- Steadies the lower end of a vertical ball screw and carries the buffer that stops the slide.
- Datum: screw axis, at the underside of the back plate; y to the rear, z up.
- The plate above spans y = 24.5 to 35, with M4 threads at (±14, 30) and two 4 mm dowels at (±7.5, 30), standing 5 mm out.
- The screw's end carries a 686 bearing, 13 mm across and 5 mm wide, from z = −6 down, held on by a circlip below it. It must be free to move down as the screw warms.
- The buffer, 11 mm tall on an M3 stud, stands at (17, 0) with its tip at z = 6.
- The slide's apron, 80 mm wide, comes down past the front of the block, with its rear face at y = −10.
- Worst load: the motor's peak thrust, 540 N, down on the buffer.
- Indoors, near adhesive. Quantity: 150 a year.

The bearing must be in line with the screw's upper one, so I bore its seat in a milled aluminium block and locate the block on the two dowels.

The seat is 6.8 mm deep from the top face at z = −5. The bearing ends at z = −11, so it has 0.8 mm to float. A 12 mm hole goes on through, where the circlip's lugs can turn.

The ledge is 10 mm thick and 46 mm wide. The buffer's 540 N acts 24.5 mm in front of the plate, which gives 13 N·m and about 17 MPa. The riser behind it meets the plate's underside.

The screws sit only 5 mm from the rear edge about which the block would tip. Together they therefore take 540 × 35 / 5 = 3.8 kN. The one beside the buffer may take 2.2 kN of it, or about 250 MPa in an M4, so they must be tightened properly.

The model, in OpenSCAD:

```openscad
// Z foot block.

$fn = 96;
eps = 0.01;

CLEAR_4 = 4.5;
COUNTERBORE_4 = 8;
DOWEL_SLIP = 4.02;
LEAD_IN = 0.5;
BEARING_686 = 13;  // outside
BACK_Y = [24.5, 35];
TOP_HALF = 23;
FRONT_Y = -9;
FOOT_Z = [-15, -5];
FOOT_SEAT = 6.8;
FOOT_HOLE = 12;
FOOT_SCREWS = [[-14, 30], [14, 30]];
Z_BUFFER_X = 17;
FOOT_DOWELS = [[-7.5, 30], [7.5, 30]];  // they set the seat in line with the screw's upper bearing

low = FOOT_Z[0];
top = FOOT_Z[1];

module body() {
    rotate([90, 0, 90])
        linear_extrude(2 * TOP_HALF, center = true)
            polygon([
                [FRONT_Y, low],
                [BACK_Y[1], low],
                [BACK_Y[1], 0],
                [BACK_Y[0], 0],
                [BACK_Y[0], top],
                [FRONT_Y, top]
            ]);
}

// A hole down from z = 0.
module hole(d, depth) {
    translate([0, 0, -depth])
        cylinder(d = d, h = depth + eps);
}

// A bored or reamed hole with a lead-in, down from z = 0.
module seat(d, depth) {
    hole(d, depth);
    translate([0, 0, -LEAD_IN])
        cylinder(r1 = d / 2, r2 = d / 2 + LEAD_IN + eps, h = LEAD_IN + eps);
}

// A through hole with its counterbore, up from z = 0.
module counterbored(depth, head) {
    translate([0, 0, -eps]) {
        cylinder(d = CLEAR_4, h = depth + 2 * eps);
        cylinder(d = COUNTERBORE_4, h = head + eps);
    }
}

difference() {
    body();

    translate([0, 0, top]) {
        seat(BEARING_686, FOOT_SEAT);  // the bearing floats
        hole(FOOT_HOLE, top - low + eps);  // the circlip's lugs turn in it
    }

    for (p = FOOT_SCREWS)
        translate([p[0], p[1], low])
            counterbored(-low, 4.5);

    for (p = FOOT_DOWELS)
        translate(p)
            seat(DOWEL_SLIP, 8);

    translate([Z_BUFFER_X, 0, top])
        hole(3, top - low + eps);
}
```
